This tube connects the hot tip of an induction soldering iron to its handle and encloses the heating coil. 300 are needed a year.

Datum: the face on which the tip's collar bears, z = 0, upward; mm.

- Tip: a 9.8 spigot enters the tube. A nut with an M12 x 0.75 thread reaches up to z = 8 and clamps the collar.
- Coil: z = 11.5 to 39.5, carrying 400 kHz. Its steel screen, 9.8 outside, has an open seam. No closed metal ring may surround the coil.
- Handle: face at z = 69, inside thread M12 x 0.75. A flange of 11 diameter must be clamped on the tube's end at z = 79.
- The whole iron is drawn up through a hole of 16.
- Tip at up to 500 °C, handle cool enough for aluminium; little heat may leak upward.
- Tip force 10 N, acting at z = -14, with the iron leaning up to 25 degrees.
- The tip is changed with spanners.

Heat leak decides the material. A tube 13 mm outside and 10 mm inside has 54 mm² of section; over 60 mm and 400 K, stainless 430 passes about 9 W, where aluminium would pass some 60 W. The sleeve is made from tube, turned and threaded at both ends.

The 10 mm bore slips over tip spigot and screen. A slit 1.6 mm wide opens one side from z = 10 to 45, past both ends of the coil, so no closed ring stands round it. The slit stops short of the threads, which stay whole.

Two flats 12 mm across, just above the nut, let a spanner hold the sleeve while the nut is undone, so the torque doesn't reach the handle.

The thread root by the handle is the weakest section, with about 0.5 mm of wall. The leaning tip's side force, 10 x sin 25° = 4.2 N on an 83 mm lever, gives 350 N mm / 45 mm³ = 8 MPa.

The part in build123d (millimetres):

```python
"""Iron sleeve. The whole coil lies above the nut, along the slit at the sleeve's back, so that no closed ring stands round it.
The tip's collar bears at z = 5 here, so every z is 5 more than in the brief"""

from build123d import *

BARREL_Z = (74, 89, 97, 145)
IRON_THREAD = 12
IRON_THREAD_L = 10
SLEEVE_D = 13
SLEEVE_BORE = 10
SLEEVE_LOW = 5
TIP_NUT_H = 13
SLEEVE_TOP = BARREL_Z[0] + IRON_THREAD_L
SLEEVE_FLATS = (12, (TIP_NUT_H + 1.5, 22))
SLEEVE_SLIT = (1.6, (15, 50))


def pair(half, middle=0):
    return (middle - half, middle + half)


CUT = Mode.SUBTRACT


def plane_y(y):
    """Sketch plane (x, z) at y; it looks forward."""
    return Plane.XZ.offset(-y)


def block(xs, ys, zs, mode=Mode.ADD):
    with Locations((sum(xs) / 2, sum(ys) / 2, sum(zs) / 2)):
        Box(abs(xs[1] - xs[0]), abs(ys[1] - ys[0]), abs(zs[1] - zs[0]), mode=mode)


def turned(profile, mode=Mode.ADD):
    """Revolves a closed profile of (diameter, z) about z."""
    with BuildSketch(Plane.XZ) as section:
        Polygon(*[(d / 2, z) for d, z in profile], align=None)
    revolve(section.sketch, Axis.Z, mode=mode)


def stepped(start, steps, mode=Mode.ADD):
    """A shaft or bore on z from start, through steps of (diameter, z at which it ends)."""
    levels = [start, *(z for _, z in steps)]
    turned([(0, start), *((d, z) for k, (d, _) in enumerate(steps) for z in levels[k:k + 2]), (0, levels[-1])], mode)


def spanner_flats(across, zs):
    for side in (-1, 1):
        block((side * across / 2, side * across), pair(across), zs, CUT)


width, (low, high) = SLEEVE_SLIT
with BuildPart() as part:
    stepped(SLEEVE_LOW, [(IRON_THREAD, TIP_NUT_H + 1.5), (SLEEVE_D, BARREL_Z[0] - 1.5), (IRON_THREAD, SLEEVE_TOP)])
    stepped(SLEEVE_LOW, [(SLEEVE_BORE, SLEEVE_TOP)], CUT)
    spanner_flats(*SLEEVE_FLATS)
    with BuildSketch(plane_y(SLEEVE_D)), Locations((0, (low + high) / 2)):
        SlotOverall(high - low, width, rotation=90)
    extrude(amount=SLEEVE_D, mode=CUT)

result = part.part
```
